A racing quadcopter's front arms carry one motor each, meet gates first, and show onlookers which end is the nose.

Origin on the motor's axis; u points outwards, v towards the craft's middle.

- White, and still white when scratched
- One part for left and right
- Motor, 14.2 mm across: four M2 screws on a 9 mm circle at 45 degrees to u, with 4.6 mm flanges underneath; its shaft end and a 2.9 mm circlip turn 1.7 mm below the seat at most
- M2 root bolts at (-46.9, -2.5), (-53.1, 0.4) and (-47.6, -10.6), the last on the seam with the opposite arm, which runs at 48 degrees to u
- Two plates clamp the root from u = -42.7 inwards, but only from about -49 at the edge towards the craft's middle; the bolts' length allows 4.2 mm between them
- 75 N up or down at the motor without breaking
- Motor at 100 °C; outdoor damp
- 20,000 a year, as a cheap spare

White that survives scratches means a part coloured all through, and 20,000 a year pays for a mould. Glass-filled nylon stands the motor's heat.

I make the arm solid and 4 mm thick, within what the bolts allow. The stress peaks about 34 mm from the motor, where it is 10.7 mm wide: 75 x 34 / (10.7 x 4² / 6) = 89 MPa, against some 110 MPa for damp material. That is a modest margin, so it needs a drop test.

The mould parts at mid-thickness, with 1 degree of draft each way. Both faces are therefore alike, and turning the arm over changes left into right. Edges are rounded by 0.5 mm.

The pad is 15.4 mm across. After draft and rounding it is flat to a radius of 7.1 mm, and the screw flanges need 6.8 mm. The 4.5 mm centre hole clears the circlip. A pointed bumper reaches 15 mm from the axis, nearly 8 mm past the motor, and takes the gate at its tip, where nothing seats and the fibres flow along the arm.

CAD program (build123d, mm):

```python
"""Nylon arm. Solid, and alike on both faces, so that one arm serves left and right. With the motor on it, it rings at 170 Hz, and it bears 90 N there."""

import math
from build123d import *

M2_CLEAR = 2.2
MOTOR_X, MOTOR_Y = 55.5, 42.5
NYLON_T, ARM_ANGLE = 4, 48
ARM_DRAFT, ARM_EDGE_R = 1, 0.5
MOTOR_PCD, CIRCLIP_HOLE = 9, 4.5  # the 9 mm M2 pattern of 11xx motors
ROOT_X, ROOT_W, ROOT_END, ROOT_GAP = 12, 3.3, 34, 0.05
OUTER_BOLT, INNER_BOLT, SEAM_BOLT = (26, 6), (19.7, 3.3), (31.5, 0)
NYLON_PAD_R = 7.7


def polar(r, degrees):
    return r * math.cos(math.radians(degrees)), r * math.sin(math.radians(degrees))


def on_arm(x, y):
    """A point of the frame's front left quarter, as u and v of that arm."""
    point = Vector(x - MOTOR_X, y - MOTOR_Y).rotate(Axis.Z, -ARM_ANGLE)
    return point.X, point.Y


MOTOR_HOLES = [polar(MOTOR_PCD / 2, 45 + 90 * k) for k in range(4)]


def rounded(corners):
    """A face through corners (x, y, radius)."""
    with BuildSketch(mode=Mode.PRIVATE) as shape:
        with BuildLine():
            Polyline([corner[:2] for corner in corners], close=True)
        make_face()
        for x, y, radius in corners:
            if radius:
                fillet(shape.vertices().sort_by_distance((x, y))[0], radius)
    return shape.sketch


def arm_outline(pad_r, blend, inner_edge, bumper, outer_edge):
    """Beam, motor pad and bumper."""
    root = [(*on_arm(ROOT_END, ROOT_GAP), 0.6), (*on_arm(ROOT_X, ROOT_GAP), 0.6), (*on_arm(ROOT_X, ROOT_W), 2)]
    with BuildSketch(mode=Mode.PRIVATE) as outline:
        add(rounded([*root, *inner_edge, *bumper, *outer_edge]))
        Circle(pad_r)
        fillet([v for v in outline.vertices() if abs(math.hypot(v.X, v.Y) - pad_r) < 1e-3], blend)
    return outline.sketch


ROOT_HOLES = [on_arm(*bolt) for bolt in (OUTER_BOLT, INNER_BOLT, SEAM_BOLT)]

with BuildPart() as arm:
    extrude(arm_outline(NYLON_PAD_R, 6, [(-38, 4.1, 60), (0, 3.7, 0)], [(4, 5.2, 0), (18.5, 0, 1.8), (4, -5.2, 0)],
                        [(0, -3.9, 0), (-33, -6, 25), (-42.5, -10.2, 2)]), NYLON_T / 2, dir=(0, 0, 1))
    draft(arm.faces().sort_by(Axis.Z)[1:-1], Plane.XY, ARM_DRAFT)
    fillet(arm.faces().sort_by(Axis.Z)[-1].edges(), ARM_EDGE_R)
    mirror(about=Plane.XY)
    with Locations(*MOTOR_HOLES, *ROOT_HOLES):
        Hole(M2_CLEAR / 2)
    Hole(CIRCLIP_HOLE / 2)

result = arm.part
```
